We need the joint between a ladder's lowest rung and its leg tube. Measure from the tube's axis and the rung's mid-height.

The tube is 69 mm outside and runs right through. It has a raised bead, 0.8 mm high, whose 45 degree upper flank starts 5 mm below mid-height. On the rung side it has an 8.1 mm hole at mid-height for a grooved pin, 8 x 40 mm with a 14 x 5.2 mm head; the tip must end 33.3 mm from the axis, flush with the bore. The rung is a box 37.2 x 23.2 mm inside, ending 45.5 mm from the axis. A 3.5 mm tapping screw comes up through its underside at 91 mm, 13 mm off centre toward the climber.

One part must fit left and right. Stay within 42 mm of the axis on the sides away from the rung. A climber at the rung's end puts 1,500 N on it. It lives outdoors; 120,000 a year.

Glass-filled nylon (PA6-GF30) takes the load and the weather, and one moulding can hold the ring, the rung's spigot and the pin's seat.

The ring is 27 mm high with a 4 mm wall, 38.8 mm from the axis; over the bead the wall is 3.2 mm, and only 1 mm where the shoulder's pocket lies behind it. A conical step inside it sits on the bead; 1,500 N over about 110 mm² is 14 MPa. Four ribs, 0.03 mm tight, take up the play on the tube.

The spigot is 36.9 x 22.9 mm, 0.15 mm a side inside the rung. Its middle boss has a bore for the grooved pin and a seat for the head 73.3 mm from the axis, which puts the tip flush. The pin stops the collar lifting or turning, and the rung then hides it. Screw bosses on both sides of the centre line let one part serve left and right.

The shoulder is cored from below to keep walls even. A side core forms the pin's bore.

The part in FreeCAD (millimetres):

```python
"""Fixed collar."""

import math

import FreeCAD as App
import Part
from FreeCAD import Vector

STACK = 30  # from the ring's top down to where the pocket's core starts
DRAFT = 0.6
TIGHT = 0.03  # of a press fit, a side
BASE_D, TUBE_STEP = 69, 4
TUBE_WALL = 1.2
BEAD_H = 0.8
BEAD_Z = -5
RUNG_D = 40
RUNG_H = 26
RUNG_WALL = 1.4
SCREW_X, SCREW_Y = 52, 13  # one screw a spigot, on the climbing side; x from SHOULDER's end, 39 mm from the tube's axis
PILOT_D = 2.8
COLLAR_H = 27
COLLAR_WALL = 4.3
COLLAR_EDGE = 0.8
COLLAR_PLAY = 0.1
SEAT_RIBS, SEAT_RIB_W, SEAT_RIB_L = 4, 1.5, 18  # they grip the tube
SHOULDER, FIXED_SHOULDER, SHOULDER_W = 4.5, 11, 40.6  # from the tube: SHOULDER to where the spigot's lengths start, FIXED_SHOULDER to the rung's end
ANCHOR_D = 8
ANCHOR_L = 40
ANCHOR_HEAD = (14, 5.2)
WALL, POCKET_WALL = 2.5, 2
PARTING = -3.75  # the spigot's web, under the pin
SPIGOT_L, SPIGOT_W, SPIGOT_H, SPIGOT_WALL = 56, RUNG_D - 2 * RUNG_WALL - 0.3, RUNG_H - 2 * RUNG_WALL - 0.3, 3
PAD_Z = COLLAR_H / 2 - STACK
SEAT_X = 46


def tube_r(k):
    return (BASE_D - k * TUBE_STEP) / 2


FIXED_ANCHOR_X = tube_r(0) - TUBE_WALL  # the pin's tip, flush with the tube's bore


def slope(height):
    return abs(height) * math.tan(math.radians(DRAFT))


def block(x0, x1, width, z0, z1, y=0):
    """A moulded block that has its sizes at z0 and narrows toward z1."""
    dx, dy, inset = (x1 - x0) / 2, width / 2, slope(z1 - z0)
    wedge = Part.makeWedge(
        -dx, 0, -dy, -dy + inset, -dx + inset,
        dx, abs(z1 - z0), dy, dy - inset, dx - inset,
    )
    wedge.Placement = App.Placement(
        Vector((x0 + x1) / 2, y, z0), App.Rotation(Vector(1, 0, 0), math.copysign(90, z1 - z0))
    )
    return wedge


def parted(x0, x1, width, low, high, y=0):
    """A block drafted both ways from a collar's parting."""
    return block(x0, x1, width, PARTING, low, y).fuse(block(x0, x1, width, PARTING, high, y))


def turned(*profile):
    points = [Vector(x, 0, z) for x, z in profile]
    wire = Part.makePolygon(points + points[:1])
    return Part.Face(wire).revolve(Vector(0, 0, 0), Vector(0, 0, 1), 360)


def ribbed(seat, r, top):
    """A drafted seat with straight ribs, which grip the tube."""
    rib = Part.makeBox(2, SEAT_RIB_W, SEAT_RIB_L, Vector(r - TIGHT, -SEAT_RIB_W / 2, top - SEAT_RIB_L))
    for i in range(SEAT_RIBS):
        seat = seat.cut(rib.rotated(Vector(0, 0, 0), Vector(0, 0, 1), (i + 0.5) * 360 / SEAT_RIBS))
    return seat


def fixed_seat():
    """The base tube passes through; the step at the bottom sits on its bead."""
    r, low, step = tube_r(0) + COLLAR_PLAY, -COLLAR_H / 2, slope(COLLAR_H / 2 - BEAD_Z) + COLLAR_PLAY
    seat = turned(
        (0, low),
        (r + BEAD_H + slope(low), low),
        (r + BEAD_H, BEAD_Z - BEAD_H - COLLAR_PLAY),
        (tube_r(0) + step, BEAD_Z - step),
        (r, -low),
        (0, -low),
    )
    return ribbed(seat, tube_r(0), -low)


def shoulder_pockets(r, face, top=COLLAR_H / 2):
    """Core out the shoulder from below."""
    low, high, ring = PAD_Z, top - WALL, r + POCKET_WALL
    front, side = face - POCKET_WALL, SHOULDER_W / 2 - POCKET_WALL
    back = math.sqrt(ring**2 - (side - POCKET_WALL) ** 2)
    wall = Part.makeCone(ring, ring + slope(high - low), high - low, Vector(0, 0, low))
    # the cone's seam faces away from the shoulder
    wall = wall.rotated(Vector(0, 0, 0), Vector(0, 0, 1), 180)
    return block(back, front, 2 * side, low, high).cut(wall)


def collar_body(r, face, top=COLLAR_H / 2):
    """Ring, shoulder and the ribbed spigot that enters the rung; with a screw boss on each side, it serves left and right."""
    outer, low, x, high = r + COLLAR_WALL, -COLLAR_H / 2, r + SHOULDER, SPIGOT_H / 2
    boss = SPIGOT_W / 2 - SCREW_Y + 4
    body = turned(
        (0, low),
        (outer - COLLAR_EDGE, low),
        (outer - slope(low - PARTING), low + COLLAR_EDGE),
        (outer, PARTING),
        (outer - slope(top - PARTING), top - COLLAR_EDGE),
        (outer - COLLAR_EDGE, top),
        (0, top),
    )
    body = body.fuse(parted(0, face, SHOULDER_W, low, top))
    for s in (-1, 1):
        body = body.fuse(parted(face - 2, x + SPIGOT_L, SPIGOT_WALL, -high, high, s * (SPIGOT_W - SPIGOT_WALL) / 2))
        body = body.fuse(
            parted(x + SEAT_X + 1, x + SPIGOT_L, boss - 1, -high, PARTING + WALL / 2, s * (SPIGOT_W - boss) / 2)
        )
    body = body.fuse(parted(x + SEAT_X, x + SEAT_X + SPIGOT_WALL, SPIGOT_W - 2, -high, high))
    web = Part.makeBox(
        x + SEAT_X + 2 - face, SPIGOT_W - 2, WALL, Vector(face - 1, -(SPIGOT_W - 2) / 2, PARTING - WALL / 2)
    )
    body = body.fuse(web)
    for y in (-SCREW_Y, SCREW_Y):
        body = body.cut(Part.makeCylinder(PILOT_D / 2, SPIGOT_H, Vector(x + SCREW_X, y, -high)))
    return body


def anchor_boss(face, tip):
    """The anchor pin's head seats on its end."""
    size = ANCHOR_D + 2 * WALL
    low, high = (
        block(face - 1, tip + ANCHOR_L + 0.2, size, PARTING + WALL / 2, z) for z in (-size / 2, size / 2)
    )
    return low.fuse(high)


def anchor_core(r, tip):
    """Side core: the anchor pin's bore, and the way in for its head."""
    bore, head, seat, end = ANCHOR_D / 2, ANCHOR_HEAD[0] / 2 + 0.3, tip + ANCHOR_L, r + SPIGOT_L + 30
    return turned(
        (0, r - 3), (bore, r - 3), (bore, seat), (head, seat), (head + slope(end - seat), end), (0, end)
    ).rotated(Vector(0, 0, 0), Vector(0, 1, 0), 90)


r = tube_r(0)
face = r + FIXED_SHOULDER
result = (
    collar_body(r, face)
    .fuse(anchor_boss(face, FIXED_ANCHOR_X))
    .cut(fixed_seat())
    .cut(shoulder_pockets(r, face))
    .cut(anchor_core(r, FIXED_ANCHOR_X))
    .removeSplitter()
)
Part.show(result)
```
